- Drives a flail rotor at 3,050 rpm through one wedge belt, XPA section, from a 75 mm motor pulley at 4,800 rpm.
- Datum: the end face of the bearing's inner ring, against which the pulley sits. The ring is 33.7 mm outside. The bearing's fixed housing, 68 mm across, ends 8.8 mm behind that face.
- The belt's middle must run 5.2 mm outward of the datum.
- Shaft: 25 mm, reaching 31 mm past the datum, with an 8 × 7 × 25 key and an M10 thread in its end for a bolt with a 30 mm washer.
- Torque: 9 N m, 18 at peak.
- Room: a cover stands 76 mm from the axis.
- Grass dust and damp. 150 a year.

The speeds fix the size: 75 × 4,800 / 3,050 gives a 118 mm datum diameter. Over the rim that is 123.6 mm, 14 clear of the cover.

With the belt only 5.2 mm out, a 20 mm rim has to start behind the datum. It reaches back 4.8 mm, over the bearing's ring. A 44 mm recess clears the ring, and the rim stops 4 mm short of the fixed housing. This keeps the belt's pull close to the bearing.

The hub is 50 mm across and 32 long, 1 mm longer than the shaft, so the end washer clamps the pulley and not the shaft. At 18 N m the key presses 1,440 N on about 17 × 2.7 mm, 31 MPa, which 6061-T6 bears.

Groove and bore are turned in one chucking, so the belt runs true. The keyway is broached. Hard anodising protects the 34 degree groove against wear from dusty belts.

The part in OpenSCAD (millimetres):

```openscad
// Pulley.

$fn = 192;

PLATE = 4;  // thickness of the side plate that carries the bearing
KEY_W = 8;
KEY_RISE = 3.3;
HEAD_Y = 447;  // inner face of a side plate
HEAD_OUT = HEAD_Y + PLATE;
PULLEY_D = 118;
PULLEY_L = 32;
PULLEY_RIM = 20;
PULLEY_HUB_D = 50;
PULLEY_RECESS_D = 44;
GROOVE_DEPTH = 14;
PULLEY_Y = HEAD_OUT + 35.8;  // end of the UCF205's inner ring
BELT_Y = HEAD_OUT + 41;
V_BELT_W = 12.7;  // width across the top
V_BELT_PITCH_H = 2.8;  // pitch line below the top
V_BELT_ANGLE = 34;  // angle between the flanks, as it bends into the grooves
CHAMFER = 1;
eps = 0.01;

// A 25 H7 bore with its keyway, from z = 0.
module keyed_bore(length) {
    translate([0, 0, -eps])
        linear_extrude(length + 2 * eps)
            union() {
                circle(12.5);
                translate([0, -KEY_W / 2]) square([12.5 + KEY_RISE, KEY_W]);
            }
}

GROOVE_FLOOR = V_BELT_W - 2 * GROOVE_DEPTH * tan(V_BELT_ANGLE / 2);

// d: its datum diameter; middle: the belt's place from the hub's inner face.
module pulley(d, middle) {
    top = d / 2 + V_BELT_PITCH_H;
    floor_w = GROOVE_FLOOR / 2;
    low = middle - PULLEY_RIM / 2;
    high = middle + PULLEY_RIM / 2;
    hub = PULLEY_HUB_D / 2;
    recess = PULLEY_RECESS_D / 2;

    difference() {
        rotate_extrude()
            polygon([
                // the rim stands over the bearing's inner ring
                [0, 0],
                [recess, 0],
                [recess, low],
                [top - CHAMFER, low],
                [top, low + CHAMFER],
                // groove SPA, ISO 4183: 34 degrees up to diameter 118
                [top, middle - V_BELT_W / 2],
                [top - GROOVE_DEPTH, middle - floor_w],
                [top - GROOVE_DEPTH, middle + floor_w],
                [top, middle + V_BELT_W / 2],
                [top, high - CHAMFER],
                [top - CHAMFER, high],
                // hub
                [hub, high],
                [hub, PULLEY_L - CHAMFER],
                [hub - CHAMFER, PULLEY_L],
                [0, PULLEY_L]
            ]);
        keyed_bore(PULLEY_L);
    }
}

pulley(PULLEY_D, BELT_Y - PULLEY_Y);
```
